- Joins a robot's upper-arm tube to the turning flange of its shoulder reducer, at a right angle.
- Datum: where the shoulder axis (z) meets the tube's axis (x).
- Reducer flange: face at z = 35, 40 mm across; seven M5 threads and one 5 mm dowel hole, 6 mm deep, equally spaced on 31.5 mm, the dowel toward +x. The fixed housing starts at z = 38.
- Tube: 50 mm outside, 45 inside, starting at x = 67. A notch 4.02 mm wide and 7 mm deep in its end, on the +z side, sets its angle.
- A 6 mm setting pin, parallel to z at x = 40, must pass into the housing.
- Peak torque 141 N m about z; 170 N m of bending where the tube starts.
- Fast reversals, so weight counts; 300 a year.

A solid 56 mm bar bent through a 35 mm radius takes the torque round the corner without a joint. I mill it from a 6061 block. Flange, screw seats and spigot are cut while the block is still square, and the bend last.

A recess 2 mm deep centres on the 40 mm flange. Seven M5 screws at about 7 kN each hold 7 × 7,000 × 0.15 × 0.01575 = 116 N m by friction; the dowel takes the rest of the peak. Their counterbores come in from the back and leave 17 mm under the heads. Where three of them would leave a feather edge on the bend, it is cut back.

The tube is glued on a spigot 40 mm long and 0.15 mm under its bore. Bending shears the glue at about 170,000/(π × 22.5² × 40) = 2.7 MPa. The spigot is bored to 38 mm for weight, and a hole takes a 4 mm pin for the notch. The setting pin's hole is relieved to 9 mm at the far side, so the pin bears only near the housing.

The model, in FreeCAD:

```python
"""Arm hub."""

import math
import FreeCAD as App
import Part
from FreeCAD import Vector

LEAD = 0.5  # lead-in on bores and spigots
CLEAR = {3: 3.4, 4: 4.5, 5: 5.5, 6: 6.6, 8: 9}  # ISO 273
COUNTERBORE = {3: 6, 4: 8, 5: 9, 8: 14}
ZERO_R = 40
ZERO_D = 6
OUTPUT_Z = 35
OUTPUT_D = 40
OUTPUT_PCD = 31.5
OUTPUT_SCREWS = 7
OUTPUT_PIN_D = 5
HUB_D, HUB_END, HUB_RECESS = 56, 67, 2
HUB_SCREW_Z, HUB_PIN_DEPTH, HUB_HOLLOW_X = 18, 7, 48
LIP_CUT_W, LIP_CUT_L, LIP_CUT_Z = 8, 8, 6.5  # the three outer counterbores would leave the bend with a feather edge, which is cut back
ZERO_RELIEF_D, ZERO_RELIEF_Z = 9, 8  # the setting pin bears only on the hub's side toward the housing
ARM_TUBE_BORE = 45
GLUE_GAP, ARM_SPIGOT_L, ARM_SPIGOT_BORE = 0.15, 40, 38  # on the diameter
ARM_PIN_D = 4
ALONG_ARM = Vector(1, 0, 0)


def sin(angle):
    return math.sin(math.radians(angle))


def cos(angle):
    return math.cos(math.radians(angle))


def turned(x, y, angle):
    return (x * cos(angle) - y * sin(angle), x * sin(angle) + y * cos(angle))


def on_circle(diameter, count, start=0):
    return [turned(diameter / 2, 0, start + 360 * k / count) for k in range(count)]


def bore(point, z, diameter, depth):
    """A hole's cylinder, down from z."""
    return Part.makeCylinder(diameter / 2, depth, Vector(point[0], point[1], z), Vector(0, 0, -1))


def slot_between(ends, width, z):
    a, b = [Vector(x, y, z) for x, y in ends]
    along = (b - a).normalize() * (width / 2)
    side = Vector(-along.y, along.x, 0)
    return Part.Face(Part.Wire([
        Part.Arc(a + side, a - along, a - side).toShape(),
        Part.LineSegment(a - side, b - side).toShape(),
        Part.Arc(b - side, b + along, b + side).toShape(),
        Part.LineSegment(b + side, a + side).toShape(),
    ]))


OUTPUT_PIN, *OUTPUT_HOLES = on_circle(OUTPUT_PCD, OUTPUT_SCREWS + 1)
ARM_SPIGOT_D = ARM_TUBE_BORE - GLUE_GAP
LIP_CUTS = [[turned(OUTPUT_PCD / 2 + out, 0, angle) for out in (0, LIP_CUT_L)] for angle in (135, 180, 225)]
HUB_TUBE_PIN = (HUB_END + ARM_PIN_D, 0)

bend_r, tip = OUTPUT_Z, HUB_END + ARM_SPIGOT_L

collar = Part.makeCylinder(HUB_D / 2, HUB_RECESS, Vector(0, 0, OUTPUT_Z))
section = Part.Face(Part.Wire(Part.Circle(Vector(0, 0, OUTPUT_Z), Vector(0, 0, 1), HUB_D / 2).toShape()))
bend = section.revolve(Vector(bend_r, 0, OUTPUT_Z), Vector(0, -1, 0), 90)
arm = Part.makeCylinder(HUB_D / 2, HUB_END - bend_r, Vector(bend_r, 0, 0), ALONG_ARM)
spigot = Part.makeCylinder(ARM_SPIGOT_D / 2, ARM_SPIGOT_L, Vector(HUB_END, 0, 0), ALONG_ARM)
spigot = spigot.makeChamfer(LEAD, [e for e in spigot.Edges if e.CenterOfMass.x > tip - 0.01])
hub = bend.fuse(collar).fuse(arm).fuse(spigot).removeSplitter()

cuts = [
    Part.makeCylinder(ARM_SPIGOT_BORE / 2, tip - HUB_HOLLOW_X, Vector(HUB_HOLLOW_X, 0, 0), ALONG_ARM),
    bore((0, 0), OUTPUT_Z + HUB_RECESS, OUTPUT_D, HUB_RECESS),
    Part.makeCone(OUTPUT_D / 2, OUTPUT_D / 2 + LEAD, LEAD, Vector(0, 0, OUTPUT_Z + HUB_RECESS - LEAD)),
]
cuts += [bore(p, OUTPUT_Z, CLEAR[5], OUTPUT_Z) for p in OUTPUT_HOLES]
cuts += [bore(p, HUB_SCREW_Z, COUNTERBORE[5], HUB_SCREW_Z + HUB_D / 2) for p in OUTPUT_HOLES]
cuts += [slot_between(ends, LIP_CUT_W, LIP_CUT_Z).extrude(Vector(0, 0, -HUB_D / 2)) for ends in LIP_CUTS]
cuts += [
    bore(OUTPUT_PIN, OUTPUT_Z, OUTPUT_PIN_D, HUB_PIN_DEPTH),
    bore(HUB_TUBE_PIN, OUTPUT_Z, ARM_PIN_D, OUTPUT_Z),
    bore((ZERO_R, 0), OUTPUT_Z, ZERO_D, OUTPUT_Z),
    bore((ZERO_R, 0), ZERO_RELIEF_Z, ZERO_RELIEF_D, ZERO_RELIEF_Z + HUB_D / 2 + 1),  # 1 mm past the hub's underside
]
for tool in cuts:
    hub = hub.cut(tool)

result = hub.removeSplitter()
Part.show(result)
```
